An oven door is held shut by this bar, which slides up and down in the door and hooks into the oven. Depths count inward from the front plate's face, heights from the worktop. Two fixed catches have their rear faces at depth 12 and tops at heights 73 and 210. The bar's room in the door lies 4 to 14.2 mm in front of the plate, in guides 4.6 wide; a 7 mm spring of 0.6 wire, 20 long when latched, presses down from a seat at height 243. Latched, the bar holds switch plungers at depth 31, heights 83.3 and 220.3, and a third, which rises under the upper catch, down to height 206 at depth 12.5 to 14. A lever lifts it by 6 mm from below, at depth 27 near the lower catch, and the door must then come ajar by itself. A tug may put 60 N on one hook. We make 200,000 a year.

Both hooks belong to one flat piece, 4 mm thick, so a single lift frees both. It slides, so it is moulded in acetal, parted at its middle plane, with 0.3 mm of play each side in the guides.

The barbs reach 4 mm below the catches' tops; a 6 mm lift clears them by 2. Their faces lean by 1 in 8, which gives 0.5 mm of lead as they drop in. Behind each barb a 35° ramp slides down the catch under the spring and pushes the door out.

Only the upper shank rests on its catch, which fixes the height at which its barb holds the third switch. The lower one stays 1 mm clear.

With 60 N about 7 mm below the shank's middle, bending is 60 × 7 / (4 × 11² / 6) = 5 MPa, small for acetal. A 3 mm wide spigot on top keeps the spring in place.

The model, in FreeCAD:

```python
"""Hook bar, drawn flat: x is the depth from the front plate's face (names in _Y), y the height from the worktop (names in _Z)."""

from math import radians, tan

import FreeCAD as App
import Part
from FreeCAD import Vector

HOOK_T = 4
HOOK_H = 12
HOOK_ZS = (73, 210)
BARB, BARB_SLANT, CATCH_Y, HEEL_Y, NOSE_Y, RAMP = 4, 1 / 8, 12, 14, 31, 35
BAR_Y, BAR_Z, HOOK_SPRING_L = (-14.05, -4.05), (60, 223), 20


def polygon(corners):
    """A plate through corners (x, y) or (x, y, radius)."""
    points = [Vector(c[0], c[1], -HOOK_T / 2) for c in corners]
    plate = Part.Face(Part.makePolygon(points + points[:1])).extrude(Vector(0, 0, HOOK_T))
    for x, y, *r in corners:
        if r:
            corner = Vector(x, y, 0)
            edge = min(plate.Edges, key=lambda e: e.CenterOfMass.distanceToPoint(corner))
            plate = plate.makeFillet(r[0], [edge])
    return plate


mid = sum(BAR_Y) / 2
bar = Part.makeBox(BAR_Y[1] - BAR_Y[0], BAR_Z[1] - BAR_Z[0], HOOK_T, Vector(BAR_Y[0], BAR_Z[0], -HOOK_T / 2))
spring = Part.makeBox(3, HOOK_SPRING_L + 6, HOOK_T, Vector(mid - 1.5, BAR_Z[1], -HOOK_T / 2))
result = bar.fuse(spring)
for z, under in zip(HOOK_ZS, (1, 0)):  # only the upper shank rests on its catch, beside the third switch
    barb = [(CATCH_Y - under * BARB_SLANT, under, 0.3), (CATCH_Y + BARB * BARB_SLANT, -BARB, 0.4)]
    ramp = [(HEEL_Y, -BARB, 0.8), (HEEL_Y + 5, 5 * tan(radians(RAMP)) - BARB, 3), (NOSE_Y, 3.2, 0.6)]  # slides down the catch, and pushes the door ajar
    hook = polygon([(mid, under), *barb, *ramp, (NOSE_Y, HOOK_H, 0.5), (mid, HOOK_H)])
    result = result.fuse(hook.translated(Vector(0, z, 0)))
result = result.removeSplitter()
Part.show(result)
```
